Each of a solar tracker's two axes turns on a bought bronze worm wheel; please design the worm. The wheel has 60 teeth of module 1.5, is 12 mm wide, and is cut for a single-start right-hand worm of 20 mm pitch diameter and 20° pressure angle, on centres of 55 mm.

Measured along the worm from mid mesh: angular-contact bearings, 10 mm bore and 9 wide, have their inner faces at 36.5 mm on both sides. On one side a belt pulley, 8 mm bore, sits from 51 to 61 mm, held by an M4 set screw.

The wheel can be loaded to 56 N m, which pushes the worm endways with 1.24 kN. It must not drive the worm backward. It runs greased, slowly, every day for years. 50 a year.

One start on a 20 mm pitch diameter gives a lead angle of atan(1.5/20) = 4.3°, low enough to lock by friction.

The worm's flank makes sixty passes for each of the wheel's, so it must be the harder one. I use 16MnCr5, turned and threaded, with the thread case-hardened and the flanks polished, so that the bronze wears slowly.

The thread is 32 mm long, and its ends taper out over 4 mm each. The 24 mm of full height covers the 23.4 mm over which the wheel's teeth can reach the pitch line at mid face. At the 16.4 mm root, bending stays near 40 MPa at the peak load.

Shoulders of 14.5 mm at ±36.5 carry the thrust into the inner rings. The journals are ground to 10.01 mm for a light press. The tail steps down to 7.98 mm, so the bearing slides over it, and has a flat 0.6 mm deep for the set screw.

The part in build123d (millimetres):

```python
"""Worm. Single start, right-handed; at mid length its groove lies on +x."""

import math
from build123d import *

LEAD_IN = 0.5
GRIP = 0.02
SHIM_T = 0.5
MODULE = 1.5
WORM_PD = 20
PRESSURE = 20
WORM_LEAD = math.pi * MODULE
WORM_L, WORM_RUN_OUT, WORM_NECK, WORM_TAIL, WORM_END, WORM_FLAT, WORM_FLAT_L = 32, 4, 14.5, 8, 61, 0.6, 10
SMALL_D = 10
SMALL_T = 9
WORM_JOURNAL = SMALL_D + 0.01
CRADLE_HALF = 46
CUT = Mode.SUBTRACT


def half_section(points):
    """The sketch of a turned piece, from its (radius, height) corners."""
    with BuildSketch(Plane.XZ, mode=Mode.PRIVATE) as sketch:
        with BuildLine():
            Polyline(*points, close=True)
        make_face()
    return sketch.sketch


WORM_TIP, WORM_ROOT, JOURNAL_Z = WORM_PD / 2 + MODULE, WORM_PD / 2 - 1.2 * MODULE, CRADLE_HALF - SHIM_T - SMALL_T
WORM = [
    (0, -CRADLE_HALF), (SMALL_D / 2 - LEAD_IN, -CRADLE_HALF), (WORM_JOURNAL / 2, LEAD_IN - CRADLE_HALF), (WORM_JOURNAL / 2, -JOURNAL_Z), (WORM_NECK / 2, -JOURNAL_Z),
    (WORM_NECK / 2, -WORM_L / 2), (WORM_TIP, WORM_RUN_OUT - WORM_L / 2), (WORM_TIP, WORM_L / 2 - WORM_RUN_OUT), (WORM_NECK / 2, WORM_L / 2),
    (WORM_NECK / 2, JOURNAL_Z), (WORM_JOURNAL / 2, JOURNAL_Z), (WORM_JOURNAL / 2, CRADLE_HALF), (SMALL_D / 2 - LEAD_IN, CRADLE_HALF + LEAD_IN),
    ((WORM_TAIL - GRIP) / 2, CRADLE_HALF + LEAD_IN), ((WORM_TAIL - GRIP) / 2, WORM_END - LEAD_IN), (WORM_TAIL / 2 - LEAD_IN, WORM_END), (0, WORM_END),
]
WORM_GAP_FLOOR = WORM_LEAD / 2 - 2 * (WORM_PD / 2 - WORM_ROOT) * math.tan(math.radians(PRESSURE))

over = WORM_TIP + 0.2
mouth = WORM_GAP_FLOOR / 2 + (over - WORM_ROOT) * math.tan(math.radians(PRESSURE))
section = half_section([(WORM_ROOT, -WORM_GAP_FLOOR / 2), (over, -mouth), (over, mouth), (WORM_ROOT, WORM_GAP_FLOOR / 2)])
turn = Solid.sweep(section.face(), Wire([Edge.make_helix(WORM_LEAD, WORM_LEAD, WORM_PD / 2)]), is_frenet=True)
with BuildPart() as worm:
    revolve(half_section(WORM), Axis.Z)
    for k in range(-4, 4):
        add(turn.moved(Pos(0, 0, k * WORM_LEAD)), mode=CUT)
    with Locations((0, WORM_TAIL / 2 - WORM_FLAT, WORM_END)):
        Box(WORM_TAIL, WORM_TAIL, WORM_FLAT_L, align=(Align.CENTER, Align.MIN, Align.MAX), mode=CUT)

result = worm.part
```
